- Keeps a robot's cables apart from the greased gears that turn round them in its base. All heights are from the top face of the fixed table.
- The table has a 110 mm H7 bore, 30 mm deep, with a 102 mm hole below it.
- Above the table stands the fixed part of a reducer. Its 120 mm bore has a 2.7 mm chamfer at the table's face for an O-ring of 2 mm cord; grease must not escape there.
- Higher up, the reducer's input turns round it with the same 120 mm bore, at up to 735 rpm.
- A lip seal for a 110 mm shaft sits in the turret, with its outer face at 216 mm and its lip at about 207 mm. It turns slowly, up to half a turn each way.
- A cable bundle of 35 mm passes through and twists by up to 180°.
- 300 robots a year, one in each.

The seal asks for a 110 mm running land and the table for a 110 mm seat, so one diameter serves nearly the whole length. I turn it from drawn S235 tube and leave the 95.25 mm bore as drawn, since only cables touch it. The 35 mm bundle has ample room to twist, and 1.5 mm chamfers at both mouths keep the edges off the jackets.

The lowest 29.5 mm are 110.08 mm across and press into the table. A collar 8 mm high stops the tube on the table's face. With a full 30 mm below the collar, the foot would reach the floor of the 30 mm bore at the same moment: with 0.2 mm of tolerance on each length, the collar might stand up to 0.4 mm off the face. The foot is 0.5 mm shorter than the bore is deep, so at least 0.1 mm stays free under it. The collar is 119.8 mm across, so it fills the reducer's 120 mm bore and backs the O-ring in the chamfer. Above it the tube returns to 110 mm, 5 mm clear of the spinning input all round.

The top ends at 215 mm, past the lip and 1 mm short of the seal's outer face. The lip moves slowly, so I leave the land unhardened. A 1 mm chamfer at the top would be too small to spread the lip as the seal is pushed on from above, and might cut or fold it: a 110 mm shaft needs a lead-in about 2.75 mm deep, at no more than 30°. The top has one 2.75 mm deep over its last 5 mm, which makes 29°; it ends at 210 mm, still above the lip.

The part in build123d (millimetres):

```python
"""J1 tube. Its collar stops on the table, and carries the O-ring that seals the reducer's bore.

z = 0 is the floor of the table's bore, 30 mm below the table's face.
"""

from build123d import *

SHOULDER_HEIGHT = 1720
TABLE_BOSS = 1242
J1_DOME = -262
J1_TUBE = 110
J1_TUBE_BORE = 95.25


def turned(profile):
    """A solid of revolution about Z through corners (diameter, z) or (diameter, z, chamfer)."""
    points = []
    for before, corner, after in zip(profile[-1:] + profile, profile, profile[1:] + profile[:1]):
        here = Vector(corner[0] / 2, 0, corner[1])
        points += [here + (Vector(p[0] / 2, 0, p[1]) - here).normalized() * corner[2] for p in (before, after)] if len(corner) > 2 else [here]
    return Solid.revolve(Face(Wire.make_polygon(points)), 360, Axis.Z)


def solid(profile):
    with BuildPart() as part:
        add(turned(profile))
    return part.part


J1_SLEEVE = (120, 160)
FOOT_GAP = 0.5  # keeps the foot off the bore's floor, so that the collar stops the tube
LEAD_IN = 2.75, 5  # depth and length of the taper that spreads the seal's lip


def cable_tube(inside, outside, seat, above, length):
    (depth, run), land = LEAD_IN, above[-1][0]
    return solid([(inside, FOOT_GAP, 1.5), (outside + 0.08, FOOT_GAP, 1), (outside + 0.08, seat), *above, (land, length - run), (land - 2 * depth, length), (inside, length, 1.5)])


collar = J1_SLEEVE[0] - 0.2

result = cable_tube(J1_TUBE_BORE, J1_TUBE, 30, [(collar, 30), (collar, 38, 1), (J1_TUBE, 38)], SHOULDER_HEIGHT + J1_DOME - 1 - TABLE_BOSS + 30)
```
